Two of these blades make one rotor of a small drone. Seen from above it turns anticlockwise. Each blade swings freely on its own pivot, 5 mm from the shaft, and is thrown out straight in flight.

- **Pivot:** a screw shoulder of 2.6 mm diameter stands on a round boss, 3.4 mm wide and 1.3 mm high. From the plate round the boss to the underside of the screw head is 4.2 mm.
- **Lift:** 0.23 N per blade in hover and 0.55 N at most, at about 14,000 rpm.
- **Room:** nothing beyond 62 mm from the shaft.

Blades hit grass and furniture, and should bend before they break. They work at 0 to 40 °C in dry weather. A drone takes four of this hand, so 400,000 a year, plus spares.

Knocks decide the material: PA6 is tough and bends where a stiffer plastic would snap. Injection moulding gives the twisted shape the same mass every time, which balance needs.

The tip is 54.4 mm from the pivot, 59.4 mm from the shaft. The chord is greatest, 14.4 mm, at 17 mm out. The angle falls from about 15° there to 8° near the tip, as the speed rises. The thickness runs from 1.4 to 0.7 mm, with blunt 0.55 mm edges that fill in the mould and don't cut the hand that folds them. A turning blade still cuts: at 14,000 rpm its tip runs at 87 m/s, so hands and faces must keep clear of it.

The hub is 4.0 mm high, for 0.2 mm of end play. It has a 2.8 mm bore, and a 3.6 mm recess, 1.4 mm deep, that clears the boss.

A 0.58 g blade with its centre 28.5 mm from the shaft pulls 36 N at 14,000 rpm. At the neck beside the hub, about 5 mm², that is 7 MPa. Lift adds roughly 15 MPa of bending, which nylon stands.

The part in CadQuery (millimetres):

```python
"""Blade CCW."""

import math
import cadquery as cq

CORE_DRAFT = 0.6
PLAY = 0.2  # on the diameter of a moulded journal
END_PLAY = 0.1
BLADE_BOSS_D, BLADE_BOSS_H = 3.4, 1.3  # tapped bosses on the bell, inside the blades' hubs
HUB_D, HUB_H = 5.6, 4
BLADE = [(1.6, 1.8, 3.0, -1.8, 2.4, 1.4), (5, 3.8, 3.8, -3, 1.8, 1.3), (10, 5.5, 4.4, -5.5, 1.1, 1.15), (17, 5.9, 4.5, -8, 0.7, 1.05),
         (28, 5.3, 3.9, -8.4, 0.7, 0.95), (40, 4.2, 3.1, -7.1, 1, 0.85), (48, 3.1, 2.6, -5, 1.3, 0.8), (52, 2.4, 2.4, -3.3, 1.6, 0.75), (54.4, 1.1, 2.2, -1.5, 1.9, 0.7)]
BLADE_EDGE, CAMBER = 0.55, 0.04  # blunt edges
SCREW_SHOULDER_D = 2.6
ALONG = "YZ"  # sketches in y and z, set out along the blade


def pin(length, d, slope=CORE_DRAFT):
    """A boss or a core pin: d at its tip, wider at its root by the draft."""
    root_r = d / 2 + length * math.tan(math.radians(slope))
    return cq.Workplane(obj=cq.Solid.makeCone(root_r, d / 2, length))


def blade_section(row):
    """A cambered section with blunt edges."""
    x, y0, z0, y1, z1, thickness = row
    spots = (0, 0.15, 0.35, 0.65, 1)
    fullness = (0, 0.8, 1, 0.7, 0)

    def line(s):
        return [(y0 + (y1 - y0) * t,
                 z0 + (z1 - z0) * t + 4 * CAMBER * (y0 - y1) * t * (1 - t) + s * (BLADE_EDGE + (thickness - BLADE_EDGE) * f) / 2)
                for t, f in zip(spots, fullness)]

    upper, lower = line(1), line(-1)
    return (
        cq.Workplane(ALONG, origin=(x, 0, 0))
        .moveTo(*upper[0])
        .spline(upper[1:], includeCurrent=True)
        .lineTo(*lower[-1])
        .spline(lower[-2::-1], includeCurrent=True)
        .close()
        .val()
    )


def blade():
    """Turns anticlockwise seen from above: its raised edge leads toward +y. The origin is on the pivot's axis, at the hub's underside; the shaft is at x = -5."""
    return (
        cq.Workplane(obj=cq.Solid.makeLoft([blade_section(row) for row in BLADE]))
        .union(pin(HUB_H, HUB_D - 0.1))
        .cut(cq.Workplane("XY").circle((SCREW_SHOULDER_D + PLAY) / 2).extrude(HUB_H))
        .cut(pin(BLADE_BOSS_H + END_PLAY, BLADE_BOSS_D + PLAY))
    )


result = blade()
```
